The door of a control box is a folded tray of 1.2 mm stainless sheet, 630 wide, 405 high and 19 deep. Two hinges are screwed to its side edge, where the sheet alone is too weak. Design the backing inside that edge.

- Depths are from the door's outer face, heights from its middle.
- Hinge screws: M4, depth 7.5, heights ±116.5 and ±141.5. They reach 5.8 past the sheet. The hinge pins lie at depth 20, and the leaves reach forward from there to depth 0.
- The tray is 402.6 high inside. Its bends have an inside radius of 1.2, and its rear return starts at depth 17.8.
- Two channel ribs, 56 wide and 13 high, stand on the door's skin at heights ±129. Their ends must be able to join the backing.
- The box's opening begins 15 from the door's side face; stay outside it.
- The door weighs about 4.5 kg, centred 290 from the hinge pins.
- One per door, 300 a year.

With the hinges 258 apart, the door's weight pulls the upper one outward with 4.5 x 9.81 x 290 / 258 = 50 N. That pull acts at the pin, 12.5 behind the screws, so the leaf pries against the edge, whose flat ends at depth 2.4. Its two screws together hold 50 x 17.6 / 5.1 = 173 N. In 1.2 mm sheet an M4 thread has barely two turns. A bar behind the edge gives the full 5.8 mm.

I saw it from 12 x 12 stainless 304 bar, which welds to the door and its ribs. It needs only cutting to length and four tapped holes. At 402 long it leaves 0.3 to the tray at each end. One continuous bar ties both hinges together. The ribs meet its inner face at the hinges' own heights, so the pull and its twist pass directly into them.

The holes lie 1.5 off the bar's centre line. Centred on the screws, the bar would start at depth 1.5 and foul the door's bend, which ends at 2.4. Shifted, it spans 3 to 15 and clears the bend by 0.6. That still leaves 2.5 of metal beside each thread.

The part in FreeCAD (millimetres):

```python
"""Hinge bar, about its own middle, which lies 9 behind the door's outer face and at the door's mid-height. x points to that face, -y to the hinges."""

import FreeCAD as App
import Part
from FreeCAD import Vector

BOX_T = 1.2
BOX_H = 405
WELD_GAP = 0.3  # at each end of what is welded in between two bends of the door
HINGE_HOLES = 25
HINGE_SPAN = 258
HINGE_SCREW_ZS = [(a * HINGE_SPAN + b * HINGE_HOLES) / 2 for a in (-1, 1) for b in (-1, 1)]  # from the door's middle
HINGE_BAR, HINGE_BAR_L, HINGE_BAR_OFF = 12, BOX_H - 2 * (BOX_T + WELD_GAP), 1.5  # its holes lie off centre, clear of the door's bend

width = HINGE_BAR
thickness = HINGE_BAR
length = HINGE_BAR_L
off = HINGE_BAR_OFF

bar = Part.makeBox(width, thickness, length, Vector(-width / 2, -thickness / 2, -length / 2))
for z in HINGE_SCREW_ZS:
    bar = bar.cut(Part.makeCylinder(4 / 2, thickness + 2, Vector(off, -thickness / 2 - 1, z), Vector(0, 1, 0)))  # M4

result = bar
Part.show(result)
```
